A helicopter's spray tank hangs by its upper side and leans inward against this part, which keeps it from swinging. The part spans two carriers whose facing sides are 176 mm apart, each with a 5.5 mm hole on the part's axis. The tank touches it through a bought rubber sleeve, 12 mm bore and 60 mm long, centred 122 mm from the front carrier. A full tank leans with 60 N, and with 180 N in a hard landing. Spray chemicals and rain run over it. Each machine has one per tank, so 240 are made a year.

A round bar between the carriers is enough. The sleeve's bore sets it at 12 mm, and bright aluminium bar of that size needs no turning along its length. It is sawn, faced and tapped at both ends, then anodised against the chemicals.

With 180 N at the sleeve's middle, the bending moment is 180 × 122 × 54 / 176 = 6.7 N m. The solid bar's section modulus is 170 mm³, so it sees 40 MPa, far below yield. A tube would save little and leave less metal for the threads.

Each end has an M5 thread 12 mm deep. Faced to 176 mm, the bar also sets the distance between the carriers and ties them together. Half a millimetre is chamfered off each end, so that the sleeve slides on.

The part in FreeCAD (millimetres):

```python
"""Tank rest. A full tank leans on it with 60 N, which leaves about 15 N of pull on each of the tank's four bosses."""

import FreeCAD as App
import Part
from FreeCAD import Vector

PITCH = {2.5: 0.45, 3: 0.5, 4: 0.7, 5: 0.8, 6: 1.0, 8: 1.25, 10: 1.5}
BEAM_X = (-117, 69)
BEARER = 10
REST_D = 12
Z = Vector(0, 0, 1)
SIDES = (-1, 1)


def drill(shape, at, along, d, depth):
    return shape.cut(Part.makeCylinder(d / 2, depth, at, along))


def tap(shape, at, along, size, depth):
    """A blind tapped hole, with its tap drill three pitches deeper."""
    shape = drill(shape, at, along, size, depth)
    return drill(shape, at, along, size - PITCH[size], depth + 3 * PITCH[size])


HANGER_HALF = (BEAM_X[1] - BEAM_X[0]) / 2
REST_LENGTH = 2 * HANGER_HALF - BEARER

part = Part.makeCylinder(REST_D / 2, REST_LENGTH, Vector(0, 0, -REST_LENGTH / 2))
part = part.makeChamfer(0.5, [e for e in part.Edges if isinstance(e.Curve, Part.Circle)])
for side in SIDES:
    part = tap(part, Vector(0, 0, side * REST_LENGTH / 2), Z * -side, 5, 12)

result = part
Part.show(result)
```
